What the hand holds on a table-top coffee mill: a grip that spins on a fixed steel pin while the crank goes round. It should feel warm and look at home beside crockery.

Datum: the crank's flat upper face, 15 mm wide.
- Pin: 5.5 mm thick, standing square on that face.
- Pin's head: 7.2 mm across and 1.6 high, with its underside 27.9 mm above the face. It keeps the grip on, and must not be felt by the palm.

Fingers and thumb push it sideways with up to 30 N, for several minutes a day, often with damp hands. It must turn freely in any season. 50,000 are needed a year.

Beech is warm to the touch, turns cleanly and suits a table. It is drilled, turned and parted from dowel with the grain along the axis, then stained and varnished against damp hands.

Wood swells across the grain, so the bore is 6 mm on the 5.5 mm pin. A recess 7.7 mm across and 2.5 deep swallows the pin's head. It leaves 27.5 mm of wood under a head at 27.9, so the knob has 0.4 mm of end play and never binds.

The knob is 30 mm high. It swells from a waist of about 11 mm to about 16 mm near the top, so fingers settle in the waist and don't slide off upward. The waist still has 2.5 mm of wood round the bore. The foot widens to nearly 12 mm to stand steadily on the crank, and a 4 mm radius rounds the top for the palm.

CAD program (OpenSCAD, mm):

```openscad
// Knob.

$fn = 96;

KNOB_H = 30;
KNOB_FOOT = 6;
KNOB_WAIST = 5.4;
KNOB_TOP = 8.7;
KNOB_BORE = 6;
KNOB_SINK_D = 7.7;
KNOB_SINK = 2.5;

// [radius, height, fillet]
KNOB = [[KNOB_FOOT, 0, 1], [KNOB_WAIST, 7, 25], [KNOB_TOP, KNOB_H, 4]];

eps = 0.01;

// Points of the arc that rounds corner b, between neighbours a and c.
function fillet(a, b, c, radius) =
    let (
        u = (a - b) / norm(a - b),
        v = (c - b) / norm(c - b),
        half = acos(u * v) / 2,
        centre = b + (u + v) / norm(u + v) * radius / sin(half),
        start = b + u * radius / tan(half) - centre,
        from = atan2(start[1], start[0]),
        turn = 180 - 2 * half,
        sweep = -sign(cross(u, v)) * turn,
        steps = ceil(turn * $fn / 360)
    )
    [for (i = [0 : steps])
        centre + radius * [cos(from + sweep * i / steps), sin(from + sweep * i / steps)]];

module profile() {
    corners = [[0, 0], for (c = KNOB) [c[0], c[1]], [0, KNOB_H]];
    polygon([
        corners[0],
        for (i = [0 : len(KNOB) - 1])
            each fillet(corners[i], corners[i + 1], corners[i + 2], KNOB[i][2]),
        corners[len(corners) - 1]
    ]);
}

difference() {
    rotate_extrude() profile();

    translate([0, 0, -eps])
        cylinder(d = KNOB_BORE, h = KNOB_H + 2 * eps);
    translate([0, 0, KNOB_H - KNOB_SINK])
        cylinder(d = KNOB_SINK_D, h = KNOB_SINK + eps);
}
```
